Design the sheave that hauls the load chain in a 3,000 kg hoist. The chain is EN 818-7, 8 x 24 mm, 26.5 mm wide, and one turn must pass eight links. It pulls with 14.7 kN, or 22 kN at proof, without set.

Depths are from the chain's mid-plane. Needle bearings for 35 mm journals, without inner rings, sit at 18.7 to 30.7 mm on both sides. Their housings start at 18.5 mm. On the gear side a load gear's bore sits at 32.1 to 52.1 mm, and the gear must not slide off. The bore is 35.2 mm, with six half-round keys 6.8 mm wide reaching in to 28.2 mm diameter. Other gears sweep past at 57.5 mm; on the far side a brake part turns at 32.5 mm.

A drive shaft turns inside: 21.44 mm diameter from 39 mm on the gear side to a thrust step at 26 mm, then 18.94 mm right through. It goes in from the gear side. A stripper finger 9 mm wide, with rounded corners, reaches to 18 mm from the axis; the bar that it stands on crosses under the sheave and leaves a radius of 36 mm. Guide rollers leave a radius of 38 mm. We build 8,000 a year.

Eight links a turn means four pockets for the flat links, with a groove between for the upright ones. These shapes would be slow to mill, so the sheave is investment cast with pockets that open outward. Journals, flutes and bores are machined afterwards.

The pockets are 28 mm wide for 26.5 mm links. The groove runs all the way round, 17.1 mm from the axis at its bottom, so the tip of the stripper finger clears it by 0.9 mm. The body is 36 mm wide and has 0.5 mm of play at each housing.

The weakest section is the fluted end, 28 mm over a 21.5 mm bore. The mean chain radius is 192 / 2π = 30.6 mm, so the torque is 450 N m and the shear about 160 MPa, or 240 MPa at proof. The ends of the flutes stop the gear on one side and a circlip groove holds it on the other.

The needles roll directly on the journals, so the 20MnCr5 is carburised to 60 HRC and ground there.

CAD program (CadQuery, mm):

```python
"""Load sheave."""

from math import cos, hypot, pi, sin, sqrt, tan
import cadquery as cq

JOURNAL_D = 35
JOURNAL_END = 32
LOAD_GEAR_W = 24
SPLINE_W = 20
SHEAVE_END = JOURNAL_END + LOAD_GEAR_W
FLUTES, FLUTE_W, FLUTE_ROOT, SPLINE_PLAY = 6, 7, 28, 0.1
BORE_FRONT = 21.5
BORE_BACK = 19
BORE_STEP = 26
LOAD_CHAIN = (8, 24, 26.5)
SHEAVE_D, SHEAVE_W, SHEAVE_POCKETS = 70, 36, 4
CIRCLIPS = {35: (33, 1.5)}


def turned(outline):
    points = [(0, outline[0][1]), *outline, (0, outline[-1][1])]
    return cq.Workplane("XZ").polyline(points).close().revolve(360, (0, 0, 0), (0, 1, 0))


def pitch_radius(chain, pockets):
    return hypot(chain[1] / sin(pi / 2 / pockets), chain[0] / cos(pi / 2 / pockets)) / 2


def pocket_wheel(chain, pockets, diameter, width, play=0.3):
    """A flanged wheel about z: pockets for the lying links, a groove for the upright ones, wedge teeth between."""
    d, pitch, link_w = chain
    radius, half = pitch_radius(chain, pockets), pi / pockets
    floor = sqrt(radius**2 - (pitch + d) ** 2 / 4) - d / 2
    root = sqrt(radius**2 - (pitch - d) ** 2 / 4) - link_w / 2 - play
    groove, side = d / 2 + 0.7 + play, link_w / 2 + 0.45 + play

    pocket = cq.Workplane("XY", origin=(0, 0, -2 * side))
    for z in (-side, 0, side):
        tooth = pitch / 2 - d - play + 0.45 * (abs(z) - groove)
        flank = [(x, x * tan(half) - tooth / cos(half)) for x in (floor, diameter / 2 + 1)]
        pocket = pocket.workplane(offset=side).polyline([(x, -y) for x, y in flank] + flank[::-1]).close()
    pocket = (
        pocket.loft(ruled=True)
        .edges()
        .filter(lambda e: e.Center().x < diameter / 2 and abs(e.Center().z) > side - 1)
        .fillet(2)
    )

    channel = (
        cq.Sketch()
        .polygon([
            (root, -groove),
            (diameter / 2 + 1, -groove - 1.5),
            (diameter / 2 + 1, groove + 1.5),
            (root, groove),
            (root, -groove),
        ])
        .vertices("<X")
        .fillet(d / 2)
    )
    wheel = (
        cq.Workplane("XY")
        .circle(diameter / 2)
        .extrude(width / 2, both=True)
        .cut(cq.Workplane("XZ").placeSketch(channel).revolve(360, (0, 0, 0), (0, 1, 0)))
    )
    for i in range(pockets):
        wheel = wheel.cut(pocket.rotate((0, 0, 0), (0, 0, 1), 360 / pockets * i))
    return wheel


GEAR_CLIP_AT = JOURNAL_END + SPLINE_W + 2 * SPLINE_PLAY
GROOVE_D, CLIP_T = CIRCLIPS[JOURNAL_D]
GROOVE_END = GEAR_CLIP_AT + CLIP_T + 0.1

back_hub = turned([
    (JOURNAL_D / 2 - 0.5, -JOURNAL_END),
    (JOURNAL_D / 2, -JOURNAL_END + 0.5),
    (JOURNAL_D / 2, -SHEAVE_W / 2),
])
front_hub = turned([
    (JOURNAL_D / 2, SHEAVE_W / 2),
    (JOURNAL_D / 2, GEAR_CLIP_AT),
    (GROOVE_D / 2, GEAR_CLIP_AT),
    (GROOVE_D / 2, GROOVE_END),
    (JOURNAL_D / 2, GROOVE_END),
    (JOURNAL_D / 2, SHEAVE_END - 0.5),
    (JOURNAL_D / 2 - 0.5, SHEAVE_END),
])
flutes = (
    cq.Workplane("XY", origin=(0, 0, JOURNAL_END))
    .polarArray(FLUTE_ROOT / 2 + FLUTE_W, 0, 360, FLUTES)
    .slot2D(2 * FLUTE_W, FLUTE_W)
    .extrude(LOAD_GEAR_W)
)

result = (
    pocket_wheel(LOAD_CHAIN, SHEAVE_POCKETS, SHEAVE_D, SHEAVE_W)
    .union(back_hub)
    .union(front_hub)
    .cut(flutes)
    .faces(">Z")
    .workplane(origin=(0, 0, SHEAVE_END))
    .cboreHole(BORE_BACK, BORE_FRONT, SHEAVE_END - BORE_STEP)
)
```
